- The side wall of a training cell's cabinet is also the instructor's control station.
- It closes a frame opening 660 mm wide and 515 high. Four M5 threads lie 17 mm in from the opening's edges, one in a welded tab at each corner; welding may shift them slightly. The tabs reach 48 mm along the edges, and nothing else backs the panel.
- It carries six devices for standard 22 mm mounting: emergency stop (40 mm head), reset, mode key, brake selector, brake button and pendant socket. Each needs 40 mm of depth behind.
- A holder for the 1.1 kg pendant, with two M5 screws 120 mm apart.
- A circuit board behind it, 98 x 60 mm, with fixings 90 x 52 mm apart. It belongs near the brake controls.
- The emergency stop should be nearest the cell's front, and must not give when struck.
- 60 a year, for dry rooms.

This sheet has few holes but four sizes of them, so I cut it by laser from 1.5 mm DC01, and fold its edges on a press brake. It measures 657 x 512 mm, with 1.5 mm of gap all round, and 6.6 mm corner holes that absorb the frame's error.

All six devices stand in one row, 202.5 mm above the middle. The stop comes first, about 79 mm from the front edge and only 74 mm from a corner screw, where thin sheet gives least. Reset, mode key, selector and brake button follow at 60 to 80 mm. The pendant socket sits alone at the rear end, so its lead stays clear of the buttons.

A flat sheet gives when the stop is struck. Taken as a beam 512 mm wide between screws 626 mm apart, the flat sheet sinks about 2.3 mm there under 100 N. So all four edges are folded 15 mm inward, each fold ending 50 mm short of the corners to clear the tabs. That makes the section about twenty times stiffer, and the same beam sinks about 0.15 mm, its flat ends included. Between the folds the sheet itself still dishes by about 0.7 mm under the stop, which thus moves less than 1 mm in all.

The board's four 4.2 mm holes for pressed standoffs lie below the brake controls and a little forward of them. The holder hangs lower, on two rivet nuts in 7 mm holes, because nobody can hold a nut behind a closed panel.

The model, in build123d:

```python
"""Right panel. The operator's station.

The origin is the middle of the sheet's inner face: x runs to the cell's rear, y up, z outward.
Places are given in the cell's own y and z, and on_right turns them into the sheet's x and y:
y = 0 lies 400 behind the cell's front, and z is the height above the ground.
"""

from build123d import *

CUT = Mode.SUBTRACT
RIVET_NUT = {4: (6, 9), 5: (7, 11)}  # thread: hole, length; thin sheet and tube take them


def corners(u, v):
    return [(u, v), (-u, v), (-u, -v), (u, -v)]


def shifted(points, du, dv):
    return [(u + du, v + dv) for u, v in points]


TUBE = 40
FRONT = -400
BACK = 340
FLOOR_Z = 200
SHELF_Z = 755
SPAN_Y = BACK - FRONT - 2 * TUBE
SPAN_Z = SHELF_Z - TUBE - FLOOR_Z
MID_Y, MID_Z = (FRONT + BACK) / 2, FLOOR_Z + SPAN_Z / 2
PANEL_T = 1.5
PANEL_GAP = 1.5
TAB_HOLE = 17
WIDE_HOLE = 6.6
SHEET_L, SHEET_H = SPAN_Y - 2 * PANEL_GAP, SPAN_Z - 2 * PANEL_GAP
FOLD, FOLD_SHORT, RELIEF = 15, 50, 2  # the folds' depth, their distance from the corners, and the notch at each end that keeps the sheet from tearing
STATION_Z, STATION = 660, {"Stop button": -280, "Reset button": -210, "Mode switch": -150, "Brake selector": -70, "Brake button": -10, "Pendant socket": 250}
HOLDER_AT = (60, 345)
HOLDER_SCREWS = ((-60, -16), (60, -16))
BOARD_AT = (-150, 520)
BOARD_SCREWS = corners(45, 26)


def panel_screws(span):
    return corners(span / 2 - TAB_HOLE, SPAN_Z / 2 - TAB_HOLE)


def panel_face(span):
    with BuildSketch() as face:
        Rectangle(span - 2 * PANEL_GAP, SPAN_Z - 2 * PANEL_GAP)
        with Locations(panel_screws(span)):
            Circle(WIDE_HOLE / 2, mode=CUT)
    return face.face()


def on_right(y, z):
    return y - MID_Y, z - MID_Z


def fold(edge, length, turn):
    """An edge folded inward on a radius of the sheet's thickness, its outside at edge from the origin, turned about z."""
    t, root = PANEL_T, edge - 2 * PANEL_T
    with BuildSketch() as section:
        with BuildLine():
            RadiusArc((root, 0), (edge, 2 * t), -2 * t)
            Polyline((edge, 2 * t), (edge, FOLD), (edge - t, FOLD), (edge - t, 2 * t))
            RadiusArc((edge - t, 2 * t), (root, t), t)
            Line((root, t), (root, 0))
        make_face()
    upward = Solid.extrude(Plane.XZ.offset(length / 2) * section.face(), Vector(0, length, 0))
    return Pos(0, 0, t) * Rot(180, 0, 0) * Rot(0, 0, turn) * upward


with BuildPart() as panel:
    with BuildSketch():
        add(panel_face(SPAN_Y))
        with Locations([on_right(y, STATION_Z) for y in STATION.values()]):
            Circle(22.3 / 2, mode=CUT)
        with Locations(shifted(HOLDER_SCREWS, *on_right(*HOLDER_AT))):
            Circle(RIVET_NUT[5][0] / 2, mode=CUT)
        with Locations(shifted(BOARD_SCREWS, *on_right(*BOARD_AT))):
            Circle(4.2 / 2, mode=CUT)
        with Locations((0, SHEET_H / 2), (0, -SHEET_H / 2)):  # room for the folds and their notches
            Rectangle(SHEET_L - 2 * (FOLD_SHORT - RELIEF), 4 * PANEL_T, mode=CUT)
        with Locations((SHEET_L / 2, 0), (-SHEET_L / 2, 0)):
            Rectangle(4 * PANEL_T, SHEET_H - 2 * (FOLD_SHORT - RELIEF), mode=CUT)
    extrude(amount=PANEL_T)
    add([fold(a / 2, b - 2 * FOLD_SHORT, turn) for a, b, turn in ((SHEET_L, SHEET_H, 0), (SHEET_H, SHEET_L, 90), (SHEET_L, SHEET_H, 180), (SHEET_H, SHEET_L, 270))])

result = panel.part
```
